A light plastic vane swings on top of a pool robot's head, and this pin is its pivot. Lengths run from the inner end of the head's plastic boss, which is 11 mm across there. The boss is 15 mm long with a tapering bore, 6.3 mm at the inner end and 6.6 mm at the outer. Beyond it the vane's hub, 14 mm across, starts at 15.3 mm and has a blind 5.92 mm hole that ends at 25.9 mm. The pin must stay fixed in the vane, turn freely in the boss and leave the vane about 0.4 mm of end play. A stop pushes the vane sideways with up to 0.6 N, 22 mm beyond the boss. It lives in chlorinated or salt water without grease. 30,000 a year are needed.

Salt water and a dry plastic bearing ask for a smooth pin that does not rust: 316 stainless steel. A headed wire pin wastes no metal and takes one blow, against a turned pin cut from 9 mm bar.

The shank is 6 mm, which leaves 0.3 mm of play at the tight end of the bore, enough for grit to rinse out. Bending at the boss is 0.6 N x 22 mm = 13 N mm, or 0.6 MPa, so the bore sets the diameter and strength does not.

The 9 mm head is 2 mm thick and bears on the 11 mm end of the boss. The shank is 26 mm long under the head. Pressed to the bottom of the hole, it leaves the head 0.1 mm off the boss, which is its part of the end play. The end that sits in the vane is knurled to grip the plastic, and a 0.8 mm long chamfer starts it in the hole. A plain end would be only 0.08 mm larger than the 5.92 mm hole and would hold by friction alone, which fades as the plastic creeps. The knurl's 24 straight ridges are 6.1 mm across their crests, so that they bite 0.09 mm into the hole's wall and still pass the 6.3 mm bore. They are rolled on after heading, along the 9 mm next to the chamfer, which lie wholly in the hub, so the boss turns on smooth shank. Straight ridges keep the pin from turning in the vane, but against a pull along the pin they too hold by friction. Before the first batch, a few pressed pins should therefore still carry ten times the vane's weight after a month in warm pool water.

CAD program (FreeCAD, mm):

```python
"""Vane pin."""

import math
import FreeCAD as App
import Part
from FreeCAD import Vector

VANE_PIN_D = 6
VANE_PIN_L = 26
KNURL_D, KNURL_L, KNURL_RIDGES = 6.1, 9, 24  # across the crests, which pass the boss's 6.3 mm bore

# the head's underside is z = 0, 0.1 mm short of the boss; the far end is knurled and pressed into the vane
r, knurl_r = VANE_PIN_D / 2, KNURL_D / 2
chamfer_z = VANE_PIN_L - 0.8
knurl_z = chamfer_z - KNURL_L

# half section, with the head's outer corner rounded to 0.5 mm
bend = 0.5 * math.sqrt(0.5)
corner = Part.Arc(Vector(4, 0, -2), Vector(4 + bend, 0, -1.5 - bend), Vector(4.5, 0, -1.5))
sides = Part.makePolygon([
    Vector(4.5, 0, -1.5),
    Vector(4.5, 0, 0),
    Vector(r, 0, 0),
    Vector(r, 0, knurl_z),
    Vector(knurl_r, 0, knurl_z + 0.2),
    Vector(knurl_r, 0, chamfer_z),
    Vector(r - 0.4, 0, VANE_PIN_L),
    Vector(0, 0, VANE_PIN_L),
    Vector(0, 0, -2),
    Vector(4, 0, -2),
])
section = Part.Face(Part.Wire([corner.toShape()] + sides.Edges))
pin = section.revolve(Vector(0, 0, 0), Vector(0, 0, 1), 360)

# grooves between the knurl's ridges, 0.2 mm deep
groove_z = knurl_z + 0.1
groove = Part.Face(Part.makePolygon([
    Vector(knurl_r - 0.2, 0, groove_z),
    Vector(knurl_r + 0.1, -0.3, groove_z),
    Vector(knurl_r + 0.1, 0.3, groove_z),
    Vector(knurl_r - 0.2, 0, groove_z),
])).extrude(Vector(0, 0, VANE_PIN_L - knurl_z))
grooves = [
    groove.rotated(Vector(0, 0, 0), Vector(0, 0, 1), (k + 0.5) * 360 / KNURL_RIDGES)
    for k in range(KNURL_RIDGES)
]

result = pin.cut(grooves).removeSplitter()
Part.show(result)
```
